A robot's wrist swings in a fork. The drive sits in one cheek; this part is the pivot in the other.

Distances are from the fork's middle plane, along the pivot axis.

- Cheek: bore 43 mm, inner face at 39, outer seat at 45 in a recess 66 mm across.
- Wrist: carries a sealed ball bearing 40 × 52 × 7, its inner ring lying from 29 to 36. The drive side already fixes the wrist sideways, so the ring must be free to shift by 0.5 mm.
- A cable capsule's fixed housing is centred in the pivot by a 33.8 mm spigot that reaches in to 44. Its turning stem, 22 mm across, passes right through. The housing's body starts at 52.5.
- Radial load 500 N; swing ±120° at up to 400°/s.
- It goes in from outside after the wrist is in the fork.
- 300 a year.

It is a short hollow stub with a flange, so it is turned from 6061 tube. Journal and pilot are cut in one chucking, which makes them concentric.

The journal is 39.97 mm, a sliding fit in the bearing, and its shoulder stops 0.5 mm short of the ring. It also runs 0.5 mm past the ring's inner side, so the ring stays supported when it shifts. The pilot of 42.97 mm centres the piece in the cheek.

A 34 mm bore centres the capsule and clears its stem. That leaves a 3 mm wall under the journal. With 500 N acting 6.5 mm from the cheek, bending is only about 1 MPa, so aluminium is enough.

The flange is 64 mm across and 4 mm thick, held by four M3 screws on 55 mm. Their 3 mm heads end at 52, just short of the capsule's body.

The part in build123d (millimetres):

```python
"""J5 trunnion."""

import math
from collections import namedtuple
from build123d import *

CENTRE = (0, 0)
LEAD_IN = 0.5
DRILL_POINT = 140
PLAY = 0.03
WIDE_PLAY = 0.12
PITCH = {3: 0.5, 4: 0.7, 5: 0.8, 6: 1, 8: 1.25, 10: 1.5, 12: 1.75}
CLEAR = {3: 3.4, 4: 4.5, 5: 5.5, 6: 6.6, 8: 9, 10: 11, 12: 13.5}
WAYS = {"+X": (1, 0, 0), "-X": (-1, 0, 0), "+Y": (0, 1, 0), "-Y": (0, -1, 0), "+Z": (0, 0, 1), "-Z": (0, 0, -1)}
Holes = namedtuple("Holes", "kind way level points d depth")


def ring(pcd, count, centre=CENTRE, start=0):
    turns = [math.radians(start + 360 * k / count) for k in range(count)]
    return [(centre[0] + pcd / 2 * math.cos(t), centre[1] + pcd / 2 * math.sin(t)) for t in turns]


Bearing = namedtuple("Bearing", "name bore od width tight grams")
J5_BEARING = Bearing("6808", 40, 52, 7, 0.02, 33)
BEARING_FLOAT = 0.5
Trunnion = namedtuple("Trunnion", "bearing shoulder seat od flange pcd screws screw pilot bore")
J5_TRUNNION = Trunnion(J5_BEARING, 36, 45, 64, 4, 55, 4, 3, 43, 34)


def spot(way, level, u, v):
    return Vector(*{"X": (level, u, v), "Y": (u, level, v), "Z": (u, v, level)}[way[1]])


def on(way, level, at=CENTRE, turn=0):
    """A place on a face, with z out of it."""
    return Plane(spot(way, level, *at), (0, 1, 0) if way[1] == "X" else (1, 0, 0), WAYS[way]).location * Rot(0, 0, turn)


def outline(way, level, points, corner=0):
    """A sketch through points; each corner is rounded by its third number, or else by corner."""
    face = Face(Wire.make_polygon([spot(way, level, *p[:2]) for p in points]))
    for point in points:
        radius = point[2] if len(point) > 2 else corner
        if radius:
            face = face.fillet_2d(radius, [face.vertices().sort_by_distance(spot(way, level, *point[:2]))[0]])
    return face


def bevelled(profile):
    """A profile's corners; one with a third number is chamfered by that much."""
    out = []
    for a, b, c in zip(profile[-1:] + profile, profile, profile[1:] + profile[:1]):
        here = Vector(*b[:2])
        out += [tuple(here + (Vector(*p[:2]) - here).normalized() * b[2])[:2] for p in (a, c)] if len(b) > 2 else [b]
    return out


def half_section(profile):
    """The sketch of a round piece, from (radius, z)."""
    return outline("+Y", 0, bevelled(profile))


def turned(profile):
    return Solid.revolve(half_section(profile), 360, Axis.Z)


def pilot_drill(holes):
    """Diameter and full depth of the drill that goes before a tap or reamer."""
    if holes.kind == "tap":
        return round((holes.d - PITCH[holes.d]) / 0.05) * 0.05, holes.depth + 3 * PITCH[holes.d]
    return round(holes.d - 0.2, 1), holes.depth + 0.8


def cutters(holes):
    r, depth = holes.d / 2, holes.depth
    profile = [(0, 0), (r, 0), (r, -depth), (0, -depth)]
    if holes.kind in ("tap", "ream"):
        d, reach = pilot_drill(holes)
        profile[3:] = [(d / 2, -depth), (d / 2, -reach), (0, -reach - d / 2 / math.tan(math.radians(DRILL_POINT / 2)))]
    if holes.kind == "seat":
        profile[1:2] = [(r + LEAD_IN, 0), (r, -LEAD_IN)]
    cutter = turned(profile)
    return [cutter.moved(on(holes.way, holes.level, point)) for point in holes.points]


def cut(*solids):
    add(list(solids), mode=Mode.SUBTRACT)


def drill(*rows):
    cut(*(cutter for holes in rows for cutter in cutters(holes)))


def round_piece(profile, *holes):
    with BuildPart() as piece:
        revolve(half_section(profile), Axis.Z)
        if holes:
            drill(*holes)
    return piece.part


def trunnion_profile(trunnion):
    """z = 0 lies on the cheek; the journal points to -z."""
    shoulder, journal = trunnion.shoulder - trunnion.seat + BEARING_FLOAT, (trunnion.bearing.bore - PLAY) / 2
    pilot = (trunnion.pilot - (WIDE_PLAY if trunnion.pilot > 100 else PLAY)) / 2
    end = shoulder - trunnion.bearing.width - 2 * BEARING_FLOAT
    return [(trunnion.bore / 2, end, 1), (journal, end, LEAD_IN), (journal, shoulder), (pilot, shoulder, LEAD_IN), (pilot, 0), (trunnion.od / 2, 0),
            (trunnion.od / 2, trunnion.flange, LEAD_IN), (trunnion.bore / 2, trunnion.flange, 1)]


def trunnion_holes(trunnion):
    return Holes("drill", "+Z", trunnion.flange, ring(trunnion.pcd, trunnion.screws), CLEAR[trunnion.screw], trunnion.flange)


result = round_piece(trunnion_profile(J5_TRUNNION), trunnion_holes(J5_TRUNNION))
```
